At the end of a robot arm this body pitches on J5 and holds the whole drive of the tool's roll axis, J6. J5 is y and J6 is x, forward −x; they cross at the origin. All in mm, 400 a year.
- Fork faces at y = ±40; the fork's root is 74 behind J5. Travel is ±120°.
- J5 reducer: seat y = −29, flange Ø80, pilot Ø66 × 8, eight M3 on Ø74. A seal ring of Ø80.9 lies on its flange.
- Far side: bearing Ø47 × 7 from y = 27, seal Ø50 × 4 outside it, and a cable sleeve's Ø44 flange under the bearing.
- J6 reducer: seat x = −48, pilot Ø56 × 4, six M3 on Ø65.
- J6 motor: 40 square, x = −44 to 51, inserted from the front. Two leads leave its +y side and go out through the bearing.
- A crash puts up to 2.5 kN across the tool flange, at x = −96.
- Dust and splashes.

The motor fills the middle, so the body is a shell round it: a barrel of 44 mm radius across J5, a round nose for the J6 reducer and a box-shaped tail behind. I sand-cast it in A356-T6 and mill the seats.

The barrel is 77 mm wide, which leaves 1.5 mm to each fork face. The tail ends 60 mm behind J5 and its corners swing at about 63 mm, inside the fork's 74.

The motor pocket stays as cast, 45 mm square, so a 40 mm motor has 2.5 mm to the cast walls for casting error. The back of the J5 reducer, at y = −21, comes within 1 mm of it, but milled seats place both, as the motor hangs on the J6 reducer. The pocket is closed behind by a 6 mm wall, 3 mm beyond the motor. A channel on the +y side gives the leads room on their way to the bearing's opening.

Four of the eight holes for the J5 reducer's screws break into the pocket, as only 6.5 mm of metal lies behind the seat there. Dry threads would let splashes through to the motor, so all eight screws go in with thread sealant. They are M3 × 14: they clamp 1.5 mm of seal ring and 5 mm of flange, so they reach 14 − 6.5 = 7.5 mm past the seat and stay 1.5 mm clear of the motor's 40 mm square. The next length, 16, would end 0.5 mm inside it.

The crash load bends the J6 face by 2,500 × 0.048 = 120 Nm, so the worst of its six screws takes 4 × 120 / (6 × 0.065) = 1.2 kN.

The model, in CadQuery:

```python
"""Wrist body."""

import math
import cadquery as cq

DRAFT = 1  # all housings part at their middle plane
WALL = 6
LEAD_IN = 0.5
MARK_WIDTH, MARK_DEPTH = 1.5, 0.5  # index marks
SHORT_MARK = 7  # length of the J5 mark, on top at the far side (+y)
WRIST_HALF, WRIST_R, WRIST_NOSE_X, WRIST_NOSE_R = 38.5, 44, -48, 37
WRIST_TAIL_X, WRIST_TAIL_HALF, WRIST_TAIL_HIGH = 60, 32, 28

MOTOR_40_FRAME = 40
LEAD_OUTLET = (18, 10.2, 3)  # its end behind the flange face, half the spacing of the leads, radius round each; they leave it rearward, along the frame's bevels
J5_GEAR_FLANGE = (80, 5)  # diameter, thickness
J5_GEAR_BOLTS = (74, 8, 3)  # circle, count, thread
J5_GEAR_PILOT = (66, 8)  # diameter, depth behind the seat
J6_GEAR_BOLTS = (65, 6, 3)  # circle, count, thread
J6_GEAR_PILOT = (56, 4)  # diameter, depth behind the seat
PITCH = {2.5: 0.45, 3: 0.5, 4: 0.7, 5: 0.8, 6: 1, 7: 1, 8: 1.25, 12: 1}  # M12 is fine

J5_BEARING_OUTSIDE, J5_BEARING_WIDTH = 47, 7
J5_BEARING_Y = 27  # from the middle plane
J5_BEARING_GRIP = 0.03  # on the diameter at 20 C: grip of the link on the outer ring
J5_SEAL_OUTSIDE = 50
J5_SLEEVE = 44  # diameter of its flange
J5_RECESS = 81
SLEEVE_GAP = 0.6
SLEEVE_FLANGE = 1.8
J5_SEAT = 29
WRIST_ROOM = (2.5, 8, 14)  # as cast round the J6 motor and its leads: gap, corner, end of the leads' channel
SLOPE = math.tan(math.radians(DRAFT))


def side(y):
    """The x-z plane at y."""
    return cq.Workplane("XZ", origin=(0, y, 0))


def lateral(y):
    """The plane of a side face on the far side, looking away from the middle plane."""
    return cq.Plane((0, y, 0), (1, 0, 0), (0, 1, 0))


def turned(*points):
    """A half section (radius, z), revolved about z."""
    return cq.Workplane("XZ").polyline(points).close().revolve(360, (0, 0, 0), (0, 1, 0)).val()


def bore(at, d, depth):
    """A fit, with a lead-in."""
    r = d / 2
    tool = turned((0, 0.1), (r + LEAD_IN + 0.1, 0.1), (r, -LEAD_IN), (r, -depth), (0, -depth))
    return cq.Workplane(obj=tool.moved(at.location))


def taps(at, bolts, depth):
    """Tapped holes on a bolt circle that straddles the x axis."""
    circle, count, thread = bolts
    r, drill = thread / 2, round(thread - PITCH[thread], 1)
    end = depth + 3 * PITCH[thread]
    tool = turned((0, 0.01), (r, 0.01), (r, -depth), (drill / 2, -depth), (drill / 2, -end), (0, -end - 0.3 * drill))
    return (
        cq.Workplane(at)
        .polarArray(circle / 2, 180 / count, 360, count)
        .eachpoint(lambda loc: tool.moved(loc), True)
    )


def wrist_skin():
    rim = WRIST_R - WRIST_HALF * SLOPE
    barrel = (
        cq.Workplane("XY")
        .polyline([(0, -WRIST_HALF), (rim, -WRIST_HALF), (WRIST_R, 0), (rim, WRIST_HALF), (0, WRIST_HALF)])
        .close()
        .revolve(360, (0, 0, 0), (0, 1, 0))
    )
    nose = cq.Workplane("YZ").circle(WRIST_NOSE_R).extrude(WRIST_NOSE_X)
    tail = (
        cq.Workplane("XZ", origin=(WRIST_TAIL_X / 2, 0, 0))
        .placeSketch(cq.Sketch().rect(WRIST_TAIL_X, 2 * WRIST_TAIL_HIGH).vertices().fillet(9))
        .extrude(WRIST_TAIL_HALF, taper=DRAFT)
        .mirror("XZ", union=True)
    )
    return barrel.union(nose).union(tail)


J5_AT = cq.Plane((0, -J5_SEAT, 0), (1, 0, 0), (0, -1, 0))
J6_AT = cq.Plane((WRIST_NOSE_X, 0, 0), (0, 1, 0), (-1, 0, 0))


def wrist_room():
    """The pocket of the J6 motor as cast, with the channel of its leads and its openings."""
    gap, corner, end = WRIST_ROOM
    mouth = WRIST_NOSE_X - 8
    half = MOTOR_40_FRAME / 2 + gap
    _, spacing, r = LEAD_OUTLET
    pocket = (
        cq.Workplane("YZ", origin=(mouth, 0, 0))
        .rect(2 * half, 2 * half)
        .extrude(WRIST_TAIL_X - WALL - mouth)
        .edges("|X")
        .fillet(corner)
    )
    channel = (
        cq.Workplane("YZ", origin=(mouth, MOTOR_40_FRAME / 2, 0))
        .slot2D(2 * (spacing + r + gap), 2 * (r + gap), 90)
        .extrude(end - mouth)
    )
    outside = WRIST_HALF + 8
    return (
        pocket.union(channel)
        .union(side(gap - half).circle(J5_GEAR_PILOT[0] / 2 - 2.5).extrude(outside + gap - half))
        .union(side(-J5_SEAT - 2).circle(J5_GEAR_FLANGE[0] / 2 - 2).extrude(outside - J5_SEAT - 2))
        .union(side(0).circle(J5_BEARING_OUTSIDE / 2 - 3).extrude(-outside))
    )


wrist = wrist_skin().cut(wrist_room())

# reducer seat
wrist = wrist.cut(cq.Workplane(J5_AT).circle(J5_RECESS / 2).extrude(WRIST_HALF - J5_SEAT + 1))
wrist = wrist.cut(bore(J5_AT, J5_GEAR_PILOT[0], J5_GEAR_PILOT[1] + 0.5))

# seats of the seal, the support bearing and the cable sleeve in the far side
bearing_top = J5_BEARING_Y + J5_BEARING_WIDTH + 0.2
wrist = (
    wrist.cut(bore(lateral(WRIST_HALF), J5_SEAL_OUTSIDE, WRIST_HALF - bearing_top))
    .cut(bore(lateral(bearing_top), J5_BEARING_OUTSIDE - J5_BEARING_GRIP, J5_BEARING_WIDTH + 0.2))
    .cut(cq.Workplane(lateral(J5_BEARING_Y)).circle(J5_SLEEVE / 2).extrude(-SLEEVE_GAP - SLEEVE_FLANGE))
)

wrist = wrist.cut(bore(J6_AT, J6_GEAR_PILOT[0], J6_GEAR_PILOT[1] + 0.5))

# reducer screws
wrist = wrist.cut(taps(J5_AT, J5_GEAR_BOLTS, 8.5))  # four holes open into the motor's pocket: screws M3x14, no longer, with thread sealant
wrist = wrist.cut(taps(J6_AT, J6_GEAR_BOLTS, 7))

# index mark, a groove from the seam
wrist = wrist.cut(
    cq.Workplane("XY")
    .box(MARK_WIDTH, SHORT_MARK + 2, MARK_DEPTH + 2, centered=(True, False, False))
    .translate((0, WRIST_HALF - SHORT_MARK, WRIST_R - WRIST_HALF * SLOPE - MARK_DEPTH))
)

result = wrist
```
